Four LR44 cells lie in a row in a toy's moulded bay, two on each side of this contact, which takes the plus poles of both pairs. Datum: the cells' axis at the middle of the row; z up. The cells go in from below.

- Cells: 11.6 mm across; springs at the row's ends press them on both faces with 0.7 to 2 N
- The bay has a round roof, inside at z 6.0, outside at z 7.05
- Grooves in the side walls: 13.2 mm from floor to floor, 0.55 mm wide, open below and ending at z 0
- A slit in the roof, 2.7 x 0.6 mm, on the middle
- The door's highest point is at z -4.05
- A wire of 0.6 mm is soldered on above the roof; up to 220 mA
- It must stay put when the cells are changed
- 100,000 a year

The springs at the ends give the pressure, so this contact can be a flat plate with a cell pair on each face. It needs no spring steel. Brass strip of 0.3 mm conducts and solders well; it is stamped and nickel-plated.

The plate is 13 mm wide and slides up the grooves with 0.1 mm a side. Rounded lower corners of 1 mm finish its foot at z -3.55, clear of the door. At z 0 it steps in to shoulders, which meet the grooves' ends and stop it. Above them it narrows to fit under the round roof.

A tab of 2.4 mm passes through the slit. After fitting it is folded over by 60 degrees, which locks the contact against falling out, without a screw or glue. The same tab carries a 1 mm hole for the wire, so the soldering is done outside the bay.

The fold is the only bend, and it is made in assembly. The press tool just pierces and blanks.

The model, in build123d:

```python
"""Plus contact. Here y is up, from the floor under the toy, and the cells' axis is at y 9.95; z runs through the plate's thickness, from one face."""

import math
from build123d import *

CELL_Z = 9.95
BAY_D = 12
CONTACT_T = 0.3
CONTACT_FOOT = 6.4
FOOT_R = 1
PLUS_W = 13
MINUS_W = 6.8
TAB_W, TAB_Z, TAB_R, TAB_AT, TAB_HOLE, FOLD_Z, FOLD_R, FOLD = 2.4, 20, 0.6, 18.9, 1, 16.6, 0.8, 60


def across(y, x=0, z=0):
    """A plane square to the part's y, at that height; its normal points to -Y."""
    return Plane(origin=(x, y, z), x_dir=(1, 0, 0), z_dir=(0, -1, 0))


ROOF_Z = CELL_Z + math.sqrt(BAY_D**2 - MINUS_W**2) / 2
TAB = [(TAB_W / 2, ROOF_Z, 0.15), (TAB_W / 2, TAB_Z, TAB_R)]
PLUS_BLADE = [(PLUS_W / 2, CONTACT_FOOT, FOOT_R), (PLUS_W / 2, CELL_Z, 0.15), (BAY_D / 2 - 0.8, CELL_Z, 0.15), *TAB]


def tab_fold(thickness):
    """The fold's axis, the length of strip that it takes, and where it puts the tab."""
    axis, length = Axis((0, FOLD_Z, thickness + FOLD_R), (1, 0, 0)), math.radians(FOLD) * (FOLD_R + thickness / 2)
    return axis, length, Pos(axis.position) * Rot(FOLD, 0, 0) * Pos(-axis.position) * Pos(0, -length, 0)


def blade(half, thickness, folded):
    """Its own y is the height above the floor. The solder tab is folded toward +Z, over the bay's roof, after fitting."""
    corners, (axis, length, tab_place) = half + [(-x, y, r) for x, y, r in half[::-1]], tab_fold(thickness)
    with BuildPart() as flat:
        with BuildSketch() as outline:
            Polygon(*[(x, y) for x, y, _ in corners], align=None)
            for x, y, r in corners:
                if r:
                    fillet(outline.vertices().sort_by_distance((x, y, 0))[0], r)
            with Locations((0, TAB_AT)):
                Circle(TAB_HOLE / 2, mode=Mode.SUBTRACT)
        extrude(amount=thickness)
    if not folded:
        return flat.part
    with BuildPart() as part:
        add(flat.part.split(across(FOLD_Z), Keep.TOP))
        revolve(part.faces().sort_by(Axis.Y)[-1], axis, FOLD)
        add(tab_place * flat.part.split(across(FOLD_Z + length), Keep.BOTTOM))
    return part.part


folded = True

result = blade(PLUS_BLADE, CONTACT_T, folded)
```
